This fitting takes air through the front wall of a pump unit, from a tube inside to the hose of a therapy glove. Distances are in mm along its axis, from the wall's outer face.

- The wall is 3 thick and splits on the fitting's axis. Each half has a half-round notch, and together they form a 6.2 hole. The lower half leans inward by 1 in 3: 5 below the axis, its inner face lies 4.7 behind the outer face at the split.
- Outside: soft polyurethane hose, 8 x 5.
- Inside: soft tube, 7 x 4, whose end lies 6 behind the outer face. Its position varies with the tube line behind it.
- Air at -60 to +120 kPa, in both directions.
- The user may tug the hose; the fitting must not pull out or be pushed in.
- 8,000 a year.

The split wall can trap the fitting, so it needs no thread or nut. A 6 mm neck lies in the hole, between an 8 mm collar outside and a 10 mm flange inside. The neck is 6.5 mm long, which gives it 1.8 mm of play, to take up variation in the tube line. A 4.8 mm neck would have that play in an upright wall, but here only 0.1 mm, because the lower half of the wall leans inward and meets the flange's lower edge 4.7 mm behind the outer face. The flange's back thus lies 7.7 mm behind the outer face, and the inner tube's designer is asked to cut the tube 1.7 mm shorter, so that it ends there instead of at 6 mm.

Each end has one barb. The outer crest is 6.3 mm for the 5 mm hose, the inner 5.0 mm for the 4 mm tube, so both are stretched by about a quarter. The outer spigot is 10 mm long and the inner 8 mm.

It is moulded in acetal along its axis, with two jaws that form its middle, from flange to collar. The barbs rise just 0.2 mm, low enough to strip from the mould. Two core pins meet in the middle of the bore, which therefore narrows from 2.8 mm at the ends to about 2.5 mm.

The model, in build123d:

```python
"""Air outlet. Air fitting in the front seam, along z from the outside of the wall: a barb for 5 mm hose outside and 4 mm tube inside."""

from build123d import *

OUTLET_NECK, OUTLET_GRIP, OUTLET_COLLAR, OUTLET_FACE, OUTLET_FLANGE, OUTLET_WAIST = 6, 6.5, 8, 1.5, 1.2, 0.13  # the grip leaves 1.8 of play where the leaning lower wall meets the flange
AIR_BORE = 2.8
BARB_D, BARB_L, HOSE_BARB, BARB_RISE = 4.6, 8, 5.9, 0.2  # the barbs stretch tube and hose by a quarter, which grips with 0.5 MPa against 0.12 inside
SPIGOT_L = 10


def turned(*outline):
    """A round body about z from its (radius, z) outline."""
    with BuildPart() as body:
        with BuildSketch(Plane.XZ):
            with BuildLine():
                Polyline(*outline, close=True)
            make_face()
        revolve(axis=Axis.Z)
    return body.part


def barb(d, length, lead=0.3):
    """The (radius, z) outline of a spigot with one barb, low enough to strip from its mould."""
    r, crest = d / 2, length - min(3, length / 2)
    return [(r + BARB_RISE + 0.02, 0), (r, crest - 0.4), (r + BARB_RISE, crest), (r - lead, length)]


bore, collar, grip, back = AIR_BORE / 2, OUTLET_COLLAR / 2, -OUTLET_GRIP, -OUTLET_GRIP - OUTLET_FLANGE

result = turned((bore, OUTLET_FACE + SPIGOT_L), *[(r, OUTLET_FACE + z) for r, z in barb(HOSE_BARB, SPIGOT_L)[::-1]], (collar, OUTLET_FACE), (collar, 0), (OUTLET_NECK / 2, 0), (OUTLET_NECK / 2, grip),
              (collar + 1, grip), (collar + 1, back), *[(r, back - z) for r, z in barb(BARB_D, BARB_L)], (bore, back - BARB_L), (bore - OUTLET_WAIST, grip / 2))
```
